- Lets a repairer trim a watch's rate by changing the working length of its hairspring.
- Datum: balance axis; x along the balance cock, heights from the cock's top.
- It turns on the balance jewel's round setting, 2.02 mm across and 0.3 mm proud, and must stay where it is put.
- The hairspring's outer turn lies at radius 4.8 mm, 1.15 to 1.4 mm below the cock's top. The strip is 0.055 mm thick and fixed at 0°.
- Two 0.5 mm wire pins, 1.8 mm long, hang from this part and loosely straddle the strip about 75° from the fixed end.
- The cock is 4 mm wide at the axis and widens slowly along x.
- Two 1 mm pins stand 0.3 mm proud at x 9.6, y ±2.5 mm and may serve as stops. About 10° each way is enough.
- Moved by a fingertip. 10,000 a year.

It has to turn under a finger and then hold still, so it grips by its own spring. I stamp it from 0.3 mm spring steel, flush with the jewel setting. The ring is bored 1.98 mm for the 2.02 mm setting, about 0.4 mm wide, and slit so that it opens as it is pushed on.

A tapered index 10 mm long gives leverage and runs between the two pins, which stop it at 10.5° each way. A second arm, 6 mm long and 2.2 mm wide, stands at 75°, where the wire pins clear the cock's side.

Their 0.48 mm holes lie at radii 4.49 and 5.11 mm, which leaves 0.12 mm between the pins for the 0.055 mm strip. Side by side, the holes would leave a web of only 0.14 mm, half the sheet's thickness. I set them 10° apart, and the web grows to over 0.5 mm.

The part in FreeCAD (millimetres):

```python
"""Regulator, drawn upside down: z = 0 is its outer face, 0.3 mm above the cock's top, and z runs down toward the hairspring."""

import FreeCAD as App
import Part
from FreeCAD import Vector
from math import cos, radians, sin


def polar(radius, angle):
    return radius * cos(radians(angle)), radius * sin(radians(angle))


TIGHT = 0.02
WIRE_PIN_HOLE = 0.48
THIN = 0.3
JEWEL_D = 2
HAIR_R = 4.8
INDEX_L, INDEX_RING, INDEX_TIP, SLIT, CURB_ANGLE, CURB_ARM = 10, 0.4, 0.2, 0.4, 75, (6, 2.2)  # regulator
CURB_PINS = [polar(HAIR_R + side * 0.31, CURB_ANGLE + side * 5) for side in (1, -1)]

origin = Vector(0, 0, 0)
up = Vector(0, 0, 1)

ring = Part.makeCylinder(JEWEL_D / 2 + INDEX_RING, THIN)
index = Part.Face(
    Part.makePolygon(
        [
            Vector(0, -INDEX_RING, 0),
            Vector(INDEX_L, -INDEX_TIP, 0),
            Vector(INDEX_L, INDEX_TIP, 0),
            Vector(0, INDEX_RING, 0),
            Vector(0, -INDEX_RING, 0),
        ]
    )
).extrude(Vector(0, 0, THIN))

length, r = CURB_ARM[0], CURB_ARM[1] / 2
a, b = Vector(r, -r, 0), Vector(length - r, -r, 0)
c, d = Vector(length - r, r, 0), Vector(r, r, 0)
outline = Part.Wire(
    [
        Part.LineSegment(a, b).toShape(),
        Part.Arc(b, Vector(length, 0, 0), c).toShape(),
        Part.LineSegment(c, d).toShape(),
        Part.Arc(d, origin, a).toShape(),
    ]
)
curb_arm = Part.Face(outline).extrude(Vector(0, 0, THIN))
curb_arm.rotate(origin, up, CURB_ANGLE)

bore = Part.makeCylinder((JEWEL_D - TIGHT) / 2, THIN)
# the slit ring springs on the jewel setting
slit = Part.makeBox(JEWEL_D, SLIT, THIN, Vector(0, -SLIT / 2, 0))
slit.rotate(origin, up, 180 + CURB_ANGLE / 2)
pin_holes = [Part.makeCylinder(WIRE_PIN_HOLE / 2, THIN, Vector(x, y, 0)) for x, y in CURB_PINS]

result = ring.multiFuse([index, curb_arm]).removeSplitter()
for tool in [bore, slit] + pin_holes:
    result = result.cut(tool)
result = result.removeSplitter()
Part.show(result)
```
